Under each motor of a spraying drone a 20 mm tube hangs straight down with a spray head of roughly 0.2 kg, whose centre is about 215 mm below the flat pad on the arm, and this part holds the tube to that pad. Taking the tube's axis on the pad's face as datum, the pad is 24 mm wide and runs from 42 mm inboard to 34 mm outboard, with M4 threads 29 mm to either side along the arm and a 20.5 mm hole through which the tube's top continues 10 mm upward. Crop stems and careless hands push the head sideways, pesticide runs over everything, and the yearly need is 1,600.

A sideways push on a long tube is a matter of leverage, so I hold the tube at two heights. The pad's own hole steadies its top, and this part grips it far below: it is 56 mm high, and its last 22 mm form a close sleeve in which the tube is bonded.

It is moulded in glass-filled nylon, which stands the chemicals and is light. A solid block would sink and warp, so the body is a hollow, slightly tapered shell with a wall of a little over 2 mm, and the sleeve stands inside it, joined at the lower end.

The flange is 3 mm thick and 78 mm long, with 4.5 mm holes for the two screws. It is widest around the shell. Four ribs run from the shell along the flange on both sides of the screws, because the bending moment has to reach them. A 48 mm rim closes the lower end. Two slides in the mould form the waist between flange and rim.

The shell's mouth is 37 mm across and the pad covers only 24 mm of it, so pesticide runs in on both sides, and without a drain the lower end would hold about 35 ml of it. The floor between sleeve and shell therefore has two 4 mm holes, 15 mm from the tube's axis and straight below the mouth's two open sides; pins in the mould, parallel to that axis, form them.

CAD program (FreeCAD, mm):

```python
"""Nozzle mount."""

import math
import FreeCAD as App
import Part
from FreeCAD import Vector

MOUNT_SCREW_X = 29
MOUNT_END = 39
MOUNT_H = 56
MOUNT_FLANGE = 3
MOUNT_RIM_D = 48
MOUNT_DRAIN_Y = 15  # below the sides of the mouth that the pad leaves open
MOUNT_DRAIN_D = 4
STALK_D = 20
UP = Vector(0, 0, 1)
CLEAR = {2.5: 2.9, 3: 3.4, 4: 4.5, 5: 5.5, 6: 6.6, 8: 9}


def corners(x, y):
    return [(x, y), (-x, y), (-x, -y), (x, -y)]


def outline(points):
    """A face through corners (u, v) or (u, v, radius)."""
    ends, arcs = [], []
    for k, corner in enumerate(points):
        before, at, after = (Vector(*points[(k + step) % len(points)][:2]) for step in (-1, 0, 1))
        if len(corner) < 3:
            ends.append((at, at))
            arcs.append(None)
            continue
        a, b = (before - at).normalize(), (after - at).normalize()
        half = a.getAngle(b) / 2
        reach = corner[2] / math.tan(half)
        start, end = at + a * reach, at + b * reach
        middle = at + (a + b).normalize() * (corner[2] * (1 / math.sin(half) - 1))
        ends.append((start, end))
        arcs.append(Part.Arc(start, middle, end).toShape())
    edges = []
    for arc, p, q in zip(arcs, ends, ends[1:] + ends[:1]):
        if arc:
            edges.append(arc)
        edges.append(Part.LineSegment(p[1], q[0]).toShape())
    return Part.Face(Part.Wire(edges))


def turned(profile):
    """A solid of revolution about z through corners (radius, z)."""
    face = outline(profile)
    face.rotate(Vector(0, 0, 0), Vector(1, 0, 0), 90)
    return face.revolve(Vector(0, 0, 0), UP, 360)


def nozzle_mount_skin():
    """Drawn upside down, on its flange. Between the flange and the rim its ribs are drawn along x."""
    rim, under = MOUNT_RIM_D / 2, MOUNT_H - MOUNT_FLANGE
    half = [(MOUNT_END, -12, 4), (MOUNT_END, 12, 4), (12, 23, 10), (-12, 23, 10)]
    flange = outline(half + [(-x, -y, r) for x, y, r in half]).extrude(UP * MOUNT_FLANGE)
    shell = turned([(0, 0), (21, 0), (19.5, under), (rim, under), (rim, MOUNT_H, 1), (0, MOUNT_H)])
    ribs = []
    for x, y in corners(1, 8):
        ends = []
        for u, w, high in ((17, 1.2, 30), (MOUNT_END - 1, 0.9, MOUNT_FLANGE + 0.5)):
            section = [(y - w, 1), (y + w, 1), (y + w, high), (y - w, high), (y - w, 1)]
            ends.append(Part.makePolygon([Vector(x * u, v, z) for v, z in section]))
        ribs.append(Part.makeLoft(ends, True, True))
    return flange.multiFuse([shell] + ribs).removeSplitter()


r = STALK_D / 2
room = [(0, 0), (18.7, 0), (17.3, MOUNT_H - 2.3, 0.8), (r + 2.4, MOUNT_H - 2.3, 0.8), (r + 2, MOUNT_H - 22), (r + 0.3, MOUNT_H - 22), (r + 0.08, MOUNT_H), (0, MOUNT_H)]
mount = nozzle_mount_skin().cut(turned(room))
for s in (1, -1):
    mount = mount.cut(Part.makeCylinder(CLEAR[4] / 2, MOUNT_FLANGE + 1.5, Vector(s * MOUNT_SCREW_X, 0, -1)))
for s in (1, -1):  # through the floor between sleeve and shell
    mount = mount.cut(Part.makeCylinder(MOUNT_DRAIN_D / 2, 2.3 + 1.5, Vector(0, s * MOUNT_DRAIN_Y, MOUNT_H - 2.3 - 1)))

result = mount.removeSplitter()
Part.show(result)
```
